A driverless cart keeps its fuses, breaker and safety controller at the tail, right above two swivelling castors that throw up wet dirt. This part carries those units and shields them. Coordinates run from the cart's middle: x across, y to the rear.

- Four posts with M6 threads, at (±100, 234) and (±55, 346).
- Mounting rail 472 mm long along y = 270, with M5 screws at x = −210, 0 and 210. Its units reach from y = 228 to 312 and weigh 3.1 kg.
- Diode module with M4 screws at (172, 323) and (228, 323).
- No nuts: the underside cannot be reached once it is fitted.
- Frame plates end at y = 220. The covers leave room to x = ±270 and y = 375, with corners of 70 mm radius.
- A fitter may press with 100 N at either end.
- 300 a year.

Spray comes from straight below, so the shelf is an unbroken sheet under all the terminals: 488 mm wide, from y = 222 to 334. That clears the frame plates by 2 mm and passes the units by 6 mm in front and 22 behind. Two rounded ears, 24 mm wide, reach back to the rear posts.

It is laser-cut from 3 mm S235 and zinc plated, with no bends. The ends overhang the line of the posts by about 165 mm. There 100 N gives 16.5 N m over 112 × 3² / 6 = 168 mm³, or 98 MPa, and a sag of 3 to 6 mm before the rail stiffens it. At 2 mm thick it would be over 9 mm.

The rail's and the diode's holes are tapped in the sheet itself, M5 and M4, so nothing has to be held from below. The posts' holes are 6.6 mm.

CAD program (CadQuery, mm):

```python
"""Shelf. Carries the rail, and covers the rear castors, so that their spray stays below the terminals."""

import cadquery as cq

CLEAR = {3: 3.4, 4: 4.5, 5: 5.5, 6: 6.6, 8: 9}


def both(x, y):
    return [(x, y), (-x, y)]


BAND_POSTS = both(55, 346)
SHELF_POSTS = BAND_POSTS + both(100, 234)
SHELF_X = 244
SHELF_Y = (222, 334)
SHELF_EAR = 24
SHEET = 3
RAIL_Y = 270
RAIL_SCREW_X = (-210, 0, 210)
DIODE_AT = (200, 323)
DIODE_EAR = 28


def ears(at, reach):
    return [(at[0] + reach, at[1]), (at[0] - reach, at[1])]


RAIL_SCREWS, DIODE_SCREWS = [(x, RAIL_Y) for x in RAIL_SCREW_X], ears(DIODE_AT, DIODE_EAR)
SHELF_TAPS = {5: RAIL_SCREWS, 4: DIODE_SCREWS}

front, rear = SHELF_Y
shelf = (
    cq.Workplane("XY")
    .box(2 * SHELF_X, rear - front, SHEET, centered=(True, True, False))
    .edges("|Z")
    .fillet(6)
    .translate((0, (front + rear) / 2, 0))
)
shelf = shelf.union(
    cq.Workplane("XY")
    .pushPoints([(x, rear) for x, _ in BAND_POSTS])
    .slot2D(2 * (BAND_POSTS[0][1] - rear) + SHELF_EAR, SHELF_EAR, 90)
    .extrude(SHEET)
)
for d, places in ((CLEAR[6], SHELF_POSTS), *SHELF_TAPS.items()):
    shelf = shelf.cut(cq.Workplane("XY").pushPoints(places).circle(d / 2).extrude(SHEET))

result = shelf
```
